- Job: spread the clamping load of a drone motor's screws over the underside of a plastic seat, inside the hull.
- Seat: ASA, 3.5 mm thick, flat over 37 mm diameter round the motor axis.
- Screws: four M3 with 5.5 mm heads, on a 25 mm circle at 45° to the arm, tightened to 0.4 N m from below.
- In the way: a plastic column 8.8 mm across on the motor axis, and a second one whose near side is 15.1 mm from the axis, towards the hull's centre.
- Load: 18 N of propeller thrust, small beside the screws' own pull.
- Surroundings: dry, warm, some salt air.
- Number: 10,000 a year.

At 0.4 N m each screw pulls with about 0.4 / (0.2 × 0.003) = 670 N. Its head alone would press on 15 mm² of ASA with 45 MPa, about what the plastic yields at.

A plate 28 mm square shares the four loads over some 650 mm², a mean of 4 MPa. It is square because the corners reach out to the screws. A 28 mm disc would be broken through by the holes, while a disc big enough to hold them would run into the column at 15.1 mm. The square's flat side passes that column with 1.1 mm to spare.

The 10 mm bore clears the middle column by 0.6 mm all round. The holes are 3.4 mm, and the corners have a 5 mm radius.

At 10,000 a year a flat 2 mm blank with five holes is a stamping. Aluminium 5052 resists salt air and doesn't creep under the heads as plastic would.

The model, in FreeCAD:

```python
"""Motor plate."""

import math
import FreeCAD as App
import Part
from FreeCAD import Vector

MOTOR_SCREW_R = 12.5  # four M3 on the usual 25 mm circle, tightened to 0.4 N m
MOTOR_PLATE, MOTOR_PLATE_R, MOTOR_PLATE_T, MOTOR_PLATE_BORE = 28, 5, 2, 10  # spreads their load under the seat


def polar(radius, angle, about=(0, 0)):
    return Vector(about[0] + radius * math.cos(math.radians(angle)), about[1] + radius * math.sin(math.radians(angle)), 0)


def rounded(length, width, height, radius):
    box = Part.makeBox(length, width, height, Vector(-length / 2, -width / 2, 0))
    corners = [e for e in box.Edges if abs(e.CenterOfMass.z - height / 2) < 1e-6]
    return box.makeFillet(radius, corners)


MOTOR_HOLES = [polar(MOTOR_SCREW_R, 45 + 90 * k) for k in range(4)]

plate = rounded(MOTOR_PLATE, MOTOR_PLATE, MOTOR_PLATE_T, MOTOR_PLATE_R)
plate = plate.cut(Part.makeCylinder(MOTOR_PLATE_BORE / 2, MOTOR_PLATE_T))
for hole in MOTOR_HOLES:
    plate = plate.cut(Part.makeCylinder(1.7, MOTOR_PLATE_T, hole))

result = plate
Part.show(result)
```
